- Job: seals the lid of an electrical cabinet under a vehicle's deck against dust and dripping water. The lid is opened for service.
- Datum: the cabinet's centre; x across, y along.
- Lip: flat from 706 x 1,212 mm out to 772 x 1,272 mm. The lid has the same outer size.
- The lid is screwed down hard onto 14 round standoffs, 7.1 mm in diameter, and stops 4 mm above the lip.
- Standoffs at x = ±372 with y = 0, ±285 and ±570, and at y = ±622 with x = ±150.
- The end lips have notches 44 mm wide at x = ±300, from y = ±620 outward.
- 8 a year.

Because the standoffs fix the gap at 4 mm, the gasket's free thickness sets the squeeze. I choose 6 mm closed-cell EPDM foam, pressed by a third. It is soft enough for a thin lid to close between screws, and closed cells do not soak up water.

It is one ring cut from sheet, with no joint to leak. The outside follows the lid, 772 x 1,272. The inside is 706 x 1,212, exactly where the lip becomes flat, so the foam never hangs over the bend. That gives 33 of width along the sides and 30 at the ends. Beside the notches 14 of supported foam remains, and the seal stays unbroken.

The holes for the standoffs are 9, about 1 clear all round, so the foam drops over them without being pinched.

CAD program (build123d, mm):

```python
"""Cabinet gasket."""

from build123d import *

CABINET_W = 700
CABINET_LENGTH = 1200
CABINET_LIP = 36
GASKET_T = 6  # foam; the lid squeezes it to 4, and is screwed hard onto the standoffs
LID_W, LID_LENGTH = CABINET_W + 2 * CABINET_LIP, CABINET_LENGTH + 2 * CABINET_LIP
LID_EDGE = 14
SIDE_STANDOFFS = [(s * (LID_W / 2 - LID_EDGE), 285 * k) for s in (-1, 1) for k in range(-2, 3)]
END_STANDOFFS = [(x, CABINET_LIP - LID_EDGE) for x in (-150, 150)]
LID_SCREWS = SIDE_STANDOFFS + [(x, s * (CABINET_LENGTH / 2 + y)) for s in (-1, 1) for x, y in END_STANDOFFS]
CUT = Mode.SUBTRACT


def boss(d, z0, z1, spots=((0, 0),), on=Plane.XY, mode=Mode.ADD):
    with Locations(*[on.location * Pos(x, y, (z0 + z1) / 2) for x, y in spots]):
        Cylinder(d / 2, abs(z1 - z0), mode=mode)


def hole(d, z0, z1, spots=((0, 0),), on=Plane.XY):
    boss(d, z0, z1, spots, on, CUT)


def slab(w, h, z0, z1, r=0, at=(0, 0), on=Plane.XY, mode=Mode.ADD):
    with BuildSketch(on.offset(z0)) as outline:
        with Locations(at):
            RectangleRounded(w, h, r) if r else Rectangle(w, h)
    extrude(outline.sketch, z1 - z0, dir=on.z_dir, mode=mode)


with BuildPart() as gasket:
    slab(LID_W, LID_LENGTH, 0, GASKET_T, 10)
    slab(CABINET_W + 6, CABINET_LENGTH + 12, 0, GASKET_T, 10, mode=CUT)
    hole(9, 0, GASKET_T, LID_SCREWS)

result = gasket.part
```
